A contactor's 220 V DC coil needs insulation from the earthed iron round it. The bare winding has a 37 mm bore, is 61.5 mm across and 99.6 long, and its outer corners are rounded to 4.5 mm.

A 35 mm core passes through it. The finished coil must be 105.6 mm long. A rubber ring presses it on an iron foot that is flat to 32 mm from the axis; the yoke's leg is 45 mm from the axis, and air must pass between.

The insulation also holds two brass terminals, 57° to each side of the front. Their feet, 6 mm wide and 1.5 thick, run from 51 to 71 mm above the coil's lower end, and their outer faces are 32.85 mm from the axis. Each foot must stay 0.6 mm off the turns, except where its lead is soldered on. At 71 mm the terminal turns outward.

The coil gives off 38 W cold and may reach 120 °C. It is jolted 1,000 times an hour. Yearly need: 2,000.

Glass tape suits a hot coil and follows its shape without a mould. It is wound through the bore and round the outside, then varnished and baked, which binds turns, terminals and tape into one body against the jolts.

In the bore the lining is 0.7 mm thick, which leaves a 35.6 mm hole and 0.3 mm round the core. Each end has 3 mm, because there the coil is clamped against iron and rubber. Tape that passes through the bore adds no more than 0.7 mm of this, so a ring of glass cloth, 37 mm in the bore, 52 mm across and 2.3 mm thick, is first laid on each end of the winding and taped in. Without these rings the coil would be about 4.6 mm too short, and loose under its rubber ring.

Tape goes both under and over the terminals' feet: 0.6 mm parts them from the turns, and the outside is built up to 67 mm to bury them. This full diameter runs from 20 to 80 mm up. Beyond it the wrap tapers to 63 mm at the ends, with 6 mm rounded corners, and so stands on the flat of the iron foot.

At its widest the coil is still 11.5 mm from the yoke, which leaves a passage for cooling air. The laps show as grooves 0.25 mm deep, 8 mm apart.

The model, in FreeCAD:

```python
"""Coil wrap. Varnished tape all round the winding, through its bore too, and both under and over the feet of its terminals."""

from math import cos, radians, sin

import FreeCAD as App
import Part
from FreeCAD import Vector

FOOT_Z, CORE_L = -58, 108
COIL_D, COIL_END_D, COIL_EDGE, COIL_BELLY = 67, 63, 6, (20, 80)
TAPE_PITCH, TAPE_LAP = 8, (2, 0.25)  # radius and depth of the groove between two laps
WINDING_D, WINDING_BORE, WINDING_EDGE, WRAP_END, COIL_BORE = 61.5, 37, 4.5, 3, 35.6
COIL_PAD_T = 3
SQUEEZE = 0.2
COIL_L = CORE_L - COIL_PAD_T * (1 - SQUEEZE)
TAG_T, TAG_W, TAG_SCREW, TAG_Z, TAG_ANGLE = 1.5, 12, 40.5, 13, 57
TAG_FOOT = (TAG_W - 4 * TAG_T, 20)  # wide, long; under the tape
TAG_BARRIER, LEAD = 0.6, (2, 6)  # glass tape between each foot and the turns; width and soldered length of the sleeved lead
TAGS = [App.Placement(Vector(0, 0, TAG_Z - FOOT_Z), App.Rotation(Vector(0, 0, 1), -90 + side * TAG_ANGLE)) for side in (-1, 1)]


def round_rims(shape, rim, radius):
    """Rounds the circular edges that have the radius rim."""
    edges = [e for e in shape.Edges if isinstance(e.Curve, Part.Circle) and abs(e.Curve.Radius - rim) < 1e-6]
    return shape.makeFillet(radius, edges)


def make_winding():
    """With its two leads, which alone touch the terminals."""
    r, bore, length = WINDING_D / 2, WINDING_BORE / 2, COIL_L - 2 * WRAP_END
    start = Vector(0, 0, WRAP_END)
    winding = round_rims(Part.makeCylinder(r, length, start), r, WINDING_EDGE)
    winding = winding.cut(Part.makeCylinder(bore, length, start))
    lead = Part.makeBox(2 * TAG_BARRIER, *LEAD, Vector(r - TAG_BARRIER, -LEAD[0] / 2, -TAG_FOOT[1]))
    return winding.multiFuse([lead.transformed(tag.toMatrix()) for tag in TAGS]).removeSplitter()


def make_terminal_foot():
    """The bent strip from under the tape out to the screw."""
    back = WINDING_D / 2 + TAG_BARRIER
    front, bend = back + TAG_T, back + 2 * TAG_T
    y, bottom = -TAG_FOOT[0] / 2, -TAG_FOOT[1]

    def on_bend(radius):
        return Vector(bend - radius * cos(radians(45)), y, -TAG_T + radius * sin(radians(45)))

    a, b = Vector(back, y, bottom), Vector(back, y, -TAG_T)
    c, d = Vector(bend, y, TAG_T), Vector(TAG_SCREW, y, TAG_T)
    e, f = Vector(TAG_SCREW, y, 0), Vector(bend, y, 0)
    g, h = Vector(front, y, -TAG_T), Vector(front, y, bottom)
    section = Part.Wire([
        Part.LineSegment(a, b).toShape(),
        Part.Arc(b, on_bend(2 * TAG_T), c).toShape(),
        Part.LineSegment(c, d).toShape(),
        Part.LineSegment(d, e).toShape(),
        Part.LineSegment(e, f).toShape(),
        Part.Arc(f, on_bend(TAG_T), g).toShape(),
        Part.LineSegment(g, h).toShape(),
        Part.LineSegment(h, a).toShape(),
    ])
    return Part.Face(section).extrude(Vector(0, TAG_FOOT[0], 0))


winding, foot = make_winding(), make_terminal_foot()
r, end, (low, high), (lap_r, lap_depth) = COIL_D / 2, COIL_END_D / 2, COIL_BELLY, TAPE_LAP

wrap = Part.makeCone(end, r, low).multiFuse([
    Part.makeCylinder(r, high - low, Vector(0, 0, low)),
    Part.makeCone(r, end, COIL_L - high, Vector(0, 0, high)),
]).removeSplitter()
wrap = round_rims(wrap, end, COIL_EDGE)
wrap = wrap.cut(Part.makeCylinder(COIL_BORE / 2, COIL_L))
for z in range(low + TAPE_PITCH // 2, high, TAPE_PITCH):
    wrap = wrap.cut(Part.makeTorus(r + lap_r - lap_depth, lap_r, Vector(0, 0, z)))
wrap = wrap.cut(winding)
for tag in TAGS:
    wrap = wrap.cut(foot.transformed(tag.toMatrix()))

result = wrap.removeSplitter()
Part.show(result)
```
